Hotel staff want to turn two small compartments into one tall one by taking out the shelf between them, by hand. Please design that shelf.

The compartment is 310 mm wide at its back wall, about 316 mm at its mouth, and 310 mm deep. A ledge along each side carries the shelf; the ledges leave 286 mm between them at the back and 292 mm at the mouth, and fall 0.6° toward the mouth. In front of the mouth, a rail with a light band crosses between the two doors and stands up to 49 mm above the front ends of the ledges; the open doors leave a width of 312 mm clear. The compartments ride in a delivery robot, which takes ramps of up to 12° and can brake at 0.5 m/s² down them; a stop button halts it from 1.4 m/s in 0.7 s. The goods above weigh up to 10 kg and may stand in the middle. A spill of 100 ml must stay on the shelf and not run into the compartment below. It gets wiped daily with household cleaner. Keep the whole thing under 20 mm high, so that both compartments stay usable. Volume: 3,000 a year.

A shelf that rests on two ledges needs no fastening, only stiffness over a span of about 290 mm. I mould it in ABS as a shallow tray turned upside down: a 3 mm deck, 3 mm side walls, and four thin ribs each way underneath.

It measures 308 x 306 mm, which leaves 1 mm at each side of the back and lets it come out through the widening mouth, once it is lifted by 50 mm to clear the light band. With 100 N in the middle the moment is 100 x 290 / 4 = 7,250 N mm. The section's 480 mm³ give 15 MPa, less than half of what ABS bears. Spread over the shelf, the same load makes it sag by about 3 mm.

The deck's upper face is 12 mm above the ledges, and a 7 mm rim runs all round it. Since the shelf falls 0.6° to the front, a spill 3 mm deep at the front rim reaches 286 mm back: 302 x 286 x 3 / 2 = 130 ml. So a 3 mm rim would do at rest on a level floor. When the robot brakes on the level at even 0.5 m/s², the spill stands as if the shelf fell 3.5°, and behind a 3 mm rim it would reach only 49 mm back: 302 x 49 x 3 / 2 = 22 ml, so most of 100 ml would run over the front. The 7 mm rim holds 302 x 114 x 7 / 2 = 120 ml under that braking, and the shelf is 19 mm high. The stop button brakes the robot at 1.4 / 0.7 = 2 m/s², as if the shelf fell 12.1°, and even this rim then holds only 302 x 33 x 7 / 2 = 35 ml. Braking down a 12° ramp, as if the shelf fell 15.4°, it holds 302 x 25 x 7 / 2 = 26 ml. To keep 100 ml there, the rim would have to be 14 mm high and the shelf 26 mm, which is over the 20 mm allowed. So the shelf alone misses this need, and every drink must travel under a tight lid. The ribs are 1.4 to 1.8 mm thick, to limit sink marks in the deck.

The part in CadQuery (millimetres):

```python
"""Divider. The origin is in the middle of the compartment's back wall, level with the ledges; the shelf begins 1 mm in front of it."""

from math import radians, tan
import cadquery as cq

WALL = 3  # moulded shells

DIVIDER_H = 12
DIVIDER_RIM = 7


def tapered(plane, w, h, r, height, draft=1):
    """A rounded block that narrows away from the plane."""
    less = abs(height) * tan(radians(draft))
    near = cq.Sketch().rect(w, h).vertices().fillet(r)
    far = cq.Sketch().rect(w - 2 * less, h - 2 * less).vertices().fillet(r - less)
    return (
        cq.Workplane(plane)
        .placeSketch(near, far.moved(cq.Location((0, 0, height))))
        .loft(ruled=True)
    )


def divider_body(inset=0):
    return tapered(
        cq.Plane((0, -154, 0)),
        308 - 2 * inset,
        306 - 2 * inset,
        6 - inset,
        DIVIDER_H - inset if inset else DIVIDER_H + DIVIDER_RIM,
    )


part = (
    divider_body()
    .cut(divider_body(WALL))
    .cut(tapered(cq.Plane((0, -154, DIVIDER_H)), 302, 300, 3, DIVIDER_RIM, -10))  # the rim holds 120 ml while the robot brakes at 0.5 m/s2 on the level
)
for k in (-90, -30, 30, 90):
    rib = [(k - 0.7, 2), (k + 0.7, 2), (k + 0.9, 10), (k - 0.9, 10)]
    part = part.union(cq.Workplane("XZ", origin=(0, -2.5, 0)).polyline(rib).close().extrude(303))
    part = part.union(cq.Workplane("YZ", origin=(-152.5, -154, 0)).polyline(rib).close().extrude(305))

result = part
```
